One end of a small hydraulic cylinder needs a fixed anchor on the front of a 15 mm steel carriage plate.

The cylinder's eye is held by a shoulder screw with a 20 mm shoulder, 25 mm long, and 22 mm of M16 thread. The shoulder must stand 35 mm in front of the plate, so that the cylinder runs parallel to it. The eye is 38 mm across.

The cylinder pushes and pulls with up to 8.0 kN, parallel to the plate, at the middle of the shoulder. Spray and slurry reach the joint. The anchor is never removed. Thirty a year.

The force acts 35 + 12.5 = 47.5 mm in front of the plate, so the anchor is a short cantilever, and its root decides the diameter. The moment is 8.0 kN × 47.5 mm = 380 N m. A round 36 mm thick with a 16 mm hole has 4,400 mm³, which gives 86 MPa. That leaves room for the weld round the foot.

At 36 mm it also stays within the 38 mm eye and offers the 20 mm shoulder a broad flat seat. The length is the 35 mm stand-off itself. The M16 thread runs right through, so the tap needs no run-out and the screw's 22 mm can't bottom.

S355 bar welds well to the plate. The part is tapped and parted off on the lathe, then faced, with a 1 mm chamfer at the eye's end.

The model, in CadQuery:

```python
"""Lean boss."""

import cadquery as cq

CARRIAGE_U = -82
CARRIAGE_T = 15
CARRIAGE_FRONT = CARRIAGE_U - CARRIAGE_T
LEVER_U = -132

length = CARRIAGE_FRONT - LEVER_U
boss = (
    cq.Workplane("XY")
    .circle(18)
    .extrude(length)
    .faces(">Z")
    .edges()
    .chamfer(1)
    .faces(">Z")
    .workplane()
    .hole(2 * 8)
)

result = boss
```
